Datum: centre of the meter's back; x across, y up, z forward, mm.
- Job: close the front of a mains meter, finger-safe, indoors.
- Base: 107.5 x 89.5, seam z 39.5; lip 104.9 x 86.9, 1 high, with gaps 5.8 wide at the side windows and 21 wide at x 0, above and below, where the wall is hollowed 0.55 deep and 10.8 wide down to z 36.4 for the sealing lugs; side windows 5.4 wide, y ±35, z 31 to 33.2.
- Main board: front z 29.4, to be held down near x ±49, y ±24.
- Terminal screws: heads 5.2, tops z 31.05, y ±34.5, x -9, 9, 27, 45; also 0, 18, 36 below. Captive; 1.4 rise. Eight small screws at y ±38, x -44 ±2.54 and -29.6 ±2.54.
- Terminal carriers: tops z 33.8, y ±29.6 to ±39.4; each terminal screw stands in a pocket 6.8 square, open to the front.
- Display frame: 99.8 x 38.2, back z 60.4. Its board's back, z 52.3, needs support at (44.6, -3).
- Clear cover: 103.6 x 45, walls 1.5; legs 8.4 wide at x ±43, y ±21.75, eyes z 33.9 to 36.9, caught inside.
- Terminal covers: pivots 3.6, y ±5.7, z 58.5; latch ledges z 47.9, y ±39.2 to ±40.95; wire-sealed.
- 40,000 a year.

Almost everything here faces forward or back, so I mould it in flame-retardant polycarbonate along z, with slides only for the sealing eyes and case snaps. The shoulder is 2 mm thick, with its face at z 44.

Eleven tubes run down from it to z 32.45, which leaves the screw heads their 1.4 mm of rise. Their holes narrow to 4.4 mm, so a 5.2 mm head cannot leave and a finger cannot enter.

The nose is 100.2 x 41.6 mm, which leaves 0.2 mm a side inside the clear cover. Its side walls stop at z 60.4 to carry the display frame, and two ribs stand 0.1 mm behind the display's board, at the switch, to take the push.

Each sealing lug must bend to free a cover. I root it in a well at z 36.4, so it is 13.1 mm long and 1.3 mm thick. Moving its tip 0.9 mm strains it about 1.5 x 1.3 x 0.9/13.1² = 1%. The catches for the clear cover's legs hang behind the shoulder, out of reach once the case is shut.

The part in build123d (millimetres):

```python
"""Front housing."""

from build123d import *

WIDTH, HEIGHT, DEPTH = 107.5, 89.5, 64
WALL = 2
CORNER = 2
DRAFT = 0.5
PLAY = 0.2
SEAM, SHOULDER = 39.5, 44
INSIDE_W = 102.7
INSIDE_H = 84.7
RIM = 1.1
LIP = 1.1
LIP_H = 1
RIB = 1.4
SNAP_Y, SNAP_Z, SNAP_W, SNAP_T, BARB, BARB_H = 35, 33, 5, 1.3, 0.6, 2  # arms and barbs
RAIL_FACE = 5.5
CLEAR_W = 103.6
CLEAR_H = 45
CLEAR_T = 1.5
NOSE_W, NOSE_H, NOSE_T = CLEAR_W - 2 * (CLEAR_T + PLAY), CLEAR_H - 2 * (CLEAR_T + PLAY), 1.4
LEG_X, LEG_W, CATCH_Z, CATCH_H, CATCH_OUT = 43, 8.4, 34, 3, 0.9
LEG_Y, LEG_SLOT = (CLEAR_H - CLEAR_T) / 2, CLEAR_T + 0.3
COVER_FACE = RAIL_FACE + 44
COVER_T = 1.6
PIVOT_Y = 5.7
PIVOT_Z = 58.5
PIVOT_D = 3.6
LUG_Y = 41.6
LUG_W = 9.6
LUG_T = 1.3
RECESS_W = 6.4
GUARD_W = 1.8
GRIP_W = 21
LUG_ROOT = 36.4
LUG_BARB = 0.5
WELL_Y = 39.9
SEAL_Z = 46.5
SEAL_H = 2
LUG_FACE = LUG_Y - LUG_T / 2
PLATE_H = 38
PLATE_Z = 62
FILM = 0.2
FRAME_T = 1.6
FRAME_Z = PLATE_Z - FRAME_T
FLANGE_T = 1.2
KEY_PLAY = 0.3
KEY_RIB = 2.6
KEY_RIB_Z = 48
SWITCH_AT = (44.6, -3)
SWITCH_LEGS = (8, 4.5)
SWITCH_W = 6
SWITCH_H = 5
DISPLAY_Z = FRAME_Z - KEY_PLAY - FLANGE_T - SWITCH_H
BOARD_T = 1.6
CURRENT_X = (-9, 9, 27)
NEUTRAL_X = 45
AUX_X = (-44, -29.6)
VOLTAGE_X = (0, 18, 36)
TERMINAL_Y = 34.5
BAR_T = 1.5
BAR_Z = 17
SCREW_L = 11.5
HEAD_H = 1.8
DRIVER_D = 4.4
SCREW_RISE = 1.4
HEAD_Z = BAR_Z + BAR_T / 2 + SCREW_L
TUBE_Z = HEAD_Z + HEAD_H + SCREW_RISE
MAIN_Z = 29.4
HOLD_X = 49.8
HOLD_Y = 24
AUX_Y = 38
AUX_PITCH = 5.08
TERMINALS = [(x, 1) for x in (*CURRENT_X, NEUTRAL_X)] + [(x, -1) for x in (*CURRENT_X, NEUTRAL_X, *VOLTAGE_X)]
SIDES = (1, -1)
AUX_POLES = [(x + s * AUX_PITCH / 2, side * AUX_Y) for side in SIDES for x in AUX_X for s in SIDES]
CUT = Mode.SUBTRACT


def level(root, tip):
    return Plane((0, 0, root), x_dir=(1, 0, 0), z_dir=(0, 0, tip - root))


class Block(BasePartObject):
    """A rectangular boss or pocket, drafted from its root to its tip."""

    def __init__(self, width, height, root, tip, bevel=0, radius=0, mode=Mode.ADD):
        with BuildPart() as block:
            with BuildSketch() as outline:
                Rectangle(width, height)
                if bevel:
                    chamfer(outline.vertices(), bevel)
                if radius:
                    fillet(outline.vertices(), radius)
            extrude(amount=abs(tip - root), taper=DRAFT)
        super().__init__(level(root, tip) * block.part, mode=mode)


class Peg(BasePartObject):
    """A round boss or hole, drafted from its root to its tip."""

    def __init__(self, tip_d, root, tip, mode=Mode.ADD):
        length = abs(tip - root)
        super().__init__(Solid.make_cone(tip_d / 2 + length / 100, tip_d / 2, length, level(root, tip)), mode=mode)


def barb(face, out, catch, tip):
    """A snap's section: square at the catch, with a lead-in from the tip."""
    Polygon((face - out / 2, catch), (face + out, catch), (face + out, catch + (tip - catch) / 5), (face - out / 2, tip), align=None)


under, arm_x = SHOULDER - WALL, INSIDE_W / 2 - 0.1
well_in, well_out = WELL_Y - RIM, INSIDE_H / 2 - 0.1
catch_z, barb_w = COVER_FACE - COVER_T, (LUG_W - RECESS_W) / 2 - PLAY
with BuildPart() as lug:
    with Locations((0, LUG_FACE)):
        Block(LUG_W + PLAY, 2 * LUG_T, LUG_ROOT, COVER_FACE)
    split(bisect_by=Plane.XZ.offset(-LUG_FACE), keep=Keep.BOTTOM)
    with BuildSketch(Plane.YZ):
        barb(LUG_FACE, -LUG_BARB, catch_z + PLAY, COVER_FACE)
    extrude(amount=LUG_W / 2 - 0.1, both=True)
    with Locations((0, LUG_Y - LUG_T + 0.05)):
        Block(RECESS_W, LUG_T, COVER_FACE, catch_z, mode=CUT)
    with Locations((0, LUG_Y, SEAL_Z)), GridLocations((RECESS_W + GUARD_W) / 2, 1, 2, 1):
        Box((RECESS_W - GUARD_W) / 2, 2 * LUG_T, SEAL_H, mode=CUT)  # eyes for the sealing wire
    with Locations((0, WELL_Y - LUG_T / 2)):
        Block(GUARD_W, LUG_T, SHOULDER, catch_z - 1)
with BuildPart() as front:
    Block(WIDTH, HEIGHT, SEAM, SHOULDER, bevel=CORNER)
    Block(INSIDE_W, INSIDE_H, SEAM, under, bevel=1, mode=CUT)
    Block(WIDTH - 2 * RIM, HEIGHT - 2 * RIM, SEAM, SEAM + LIP_H + PLAY, bevel=1.5, mode=CUT)
    # Nose: its side walls carry the display frame
    Block(NOSE_W, NOSE_H, SHOULDER, PLATE_Z + FILM)
    Block(NOSE_W - 2 * NOSE_T, NOSE_H - 2 * NOSE_T, under, DEPTH, mode=CUT)
    Block(WIDTH, PLATE_H + 3 * PLAY, DEPTH, FRAME_Z, mode=CUT)
    # Ribs behind the switch take the finger's push
    with Locations((NOSE_W / 2 - NOSE_T + 2 * PLAY - KEY_RIB / 2, SWITCH_AT[1])):
        Block(KEY_RIB - 2 * PLAY, 2 * SWITCH_W, DEPTH, KEY_RIB_Z, mode=CUT)
        with GridLocations(1, SWITCH_LEGS[1], 1, 2):
            Block(KEY_RIB, RIB, KEY_RIB_Z, DISPLAY_Z - BOARD_T - 0.1)
    # Saddles under the covers' pivots
    with GridLocations(NOSE_W + CLEAR_T - 2 * PLAY, 2 * PIVOT_Y, 2, 2):
        Block(CLEAR_T + 4 * PLAY, PIVOT_D - PLAY, SHOULDER, PIVOT_Z - (PIVOT_D + PLAY) / 2)
    # The clear cover's legs pass the shoulder and are caught inside the sealed case
    with GridLocations(2 * LEG_X, 2 * LEG_Y, 2, 2):
        Block(LEG_W + 2 * PLAY, LEG_SLOT, SHOULDER, under, mode=CUT)
    with GridLocations(2 * LEG_X, 2 * LEG_Y + LEG_SLOT + SNAP_T, 2, 2):
        Block(SNAP_W + 2 * PLAY, SNAP_T, under, CATCH_Z)
    with BuildSketch(Plane.YZ.offset(LEG_X), Plane.YZ.offset(-LEG_X)):
        for s in SIDES:
            barb(s * (LEG_Y + LEG_SLOT / 2), -s * CATCH_OUT, CATCH_Z, CATCH_Z + CATCH_H)
    extrude(amount=SNAP_W / 2, both=True)
    # Finger wells, from whose floors the sealing lugs spring
    with GridLocations(1, well_in + well_out, 1, 2):
        Block(GRIP_W + 2 * RIB, well_out - well_in, under, LUG_ROOT - RIB)
    with GridLocations(GRIP_W + RIB, 2 * well_out, 2, 2):
        Block(RIB, 1, under, SEAM + LIP_H + PLAY)
    with GridLocations(1, 2 * WELL_Y + 6, 1, 2):
        Block(GRIP_W, 6, SHOULDER, LUG_ROOT, mode=CUT)
    with GridLocations(RECESS_W + barb_w + PLAY, WELL_Y + LUG_FACE, 2, 2):
        Block(barb_w + 3 * PLAY, LUG_FACE - WELL_Y, LUG_ROOT - RIB, LUG_ROOT, mode=CUT)
    with PolarLocations(0, 2):
        add(lug.part)
    # Screwdriver tubes keep the terminal screws captive
    with Locations(*[(x, side * TERMINAL_Y) for x, side in TERMINALS]):
        Peg(DRIVER_D + WALL, under, TUBE_Z)
        Peg(DRIVER_D, SHOULDER, TUBE_Z, mode=CUT)
    with Locations(*AUX_POLES):
        Peg(DRIVER_D - 0.4, SHOULDER, under, mode=CUT)
    # Posts hold the main board down, snap arms close the case
    with GridLocations(2 * HOLD_X - 1, 2 * HOLD_Y, 2, 2):
        Peg(WALL, under, MAIN_Z + 0.1)
    with GridLocations(2 * arm_x - SNAP_T, 2 * SNAP_Y, 2, 2):
        Block(SNAP_T, SNAP_W + 2 * PLAY, under, SNAP_Z - BARB_H)
    with GridLocations(INSIDE_W + LIP, 2 * SNAP_Y, 2, 2):
        Block(2 * LIP, SNAP_W + 2 * PLAY, under, SEAM)
    with BuildSketch(Plane.XZ.offset(SNAP_Y), Plane.XZ.offset(-SNAP_Y)):
        for s in SIDES:
            barb(s * arm_x, s * BARB, SNAP_Z, SNAP_Z - BARB_H)
    extrude(amount=SNAP_W / 2, both=True)

result = front.part
```
